Each large joint of a puppet controller has a potentiometer that hangs on its own shaft. Its body must not turn, yet nothing may force it off the shaft's line. Design the piece that holds it.

Datum is the rear face of the joint's housing, positive inward. The housing's bore is 11.6 mm, with an M3 set screw from the side at 3 mm; a spindle's head turns at 5.1 mm. The sensor's mounting face is at −1.5 mm. From it stand a threaded bush, 6.35 mm across and long, and two tabs, 1.6 mm wide and 1.4 mm high, 6 mm to each side of the axis.

The sensor's zero must be adjustable by turning, then locked. Lost motion at the tabs would show in the puppet. The torque is only the sensor's own drag. Ten a year.

Holding the body without guiding it calls for a loose fit with something soft in between. The collar has a 6.8 mm bore that clears the sensor's bush, and an 8.8 mm seat for a 6 x 1.5 mm O-ring. The gap there is (8.8 − 6.35) / 2 = 1.23 mm, which squeezes the ring by 18%. It takes up the tabs' play and lets the body float.

A slot 1.8 mm wide across the rear face takes both tabs. The ring's seat has a 20° lead-in that ends deeper than the slot, so the slot's edges can't shave the ring.

Outside, 11.55 mm turns freely in the housing to set the zero. The set screw presses on the collar, never on the sensor. A 13 mm flange stops it at the housing's face, and its 4.6 mm length stays 0.5 mm clear of the spindle's head.

It is all round except for the slot, so it is turned from 6061-T6 bar and slotted last.

The model, in build123d:

```python
"""Sensor collar."""

from math import radians, tan
from build123d import *

LEAD_IN = 0.3  # chamfer round the outside of the inner end
REAR_BORE = 11.6
COLLAR_PLAY = 0.05
COLLAR_L = 4.6
COLLAR_BORE = 6.8
COLLAR_FLANGE_D, COLLAR_FLANGE_T, COLLAR_SLOT, COLLAR_SLOT_FLOOR = 13, 1.2, 1.8, 0.1
O_RING_SEAT_D = 8.8
O_RING_SEAT = 2.1
O_RING_LEAD_L, O_RING_LEAD_ANGLE = 2, 20  # lead-in to ISO 3601-2, its edges rounded by tumbling; it ends past the slot, whose edges stay clear of the ring
Z = Vector(0, 0, 1)
UNDER_BASE = (Align.CENTER, Align.CENTER, Align.MAX)


def turned(profile, plane=Plane.XY, mode=Mode.ADD):
    """Revolves (diameter, height) corners about the plane's normal."""
    with BuildSketch(Plane(plane.origin, plane.x_dir, -plane.y_dir), mode=Mode.PRIVATE) as section:
        Polygon(*[(d / 2, z) for d, z in profile], align=None)
    revolve(section.sketch, Axis(plane.origin, plane.z_dir), mode=mode)


outside, mouth = REAR_BORE - COLLAR_PLAY, O_RING_SEAT_D + 2 * O_RING_LEAD_L * tan(radians(O_RING_LEAD_ANGLE))
with BuildPart() as collar:
    turned([(mouth, -COLLAR_FLANGE_T), (COLLAR_FLANGE_D, -COLLAR_FLANGE_T), (COLLAR_FLANGE_D, 0), (outside, 0), (outside, COLLAR_L - LEAD_IN),
            (outside - 2 * LEAD_IN, COLLAR_L), (COLLAR_BORE, COLLAR_L), (COLLAR_BORE, O_RING_SEAT), (O_RING_SEAT_D, O_RING_SEAT),
            (O_RING_SEAT_D, O_RING_LEAD_L - COLLAR_FLANGE_T)])
    with Locations(Z * COLLAR_SLOT_FLOOR):  # takes the sensor's two tabs
        Box(COLLAR_SLOT, 2 * COLLAR_FLANGE_D, COLLAR_L, align=UNDER_BASE, mode=Mode.SUBTRACT)

result = collar.part
```
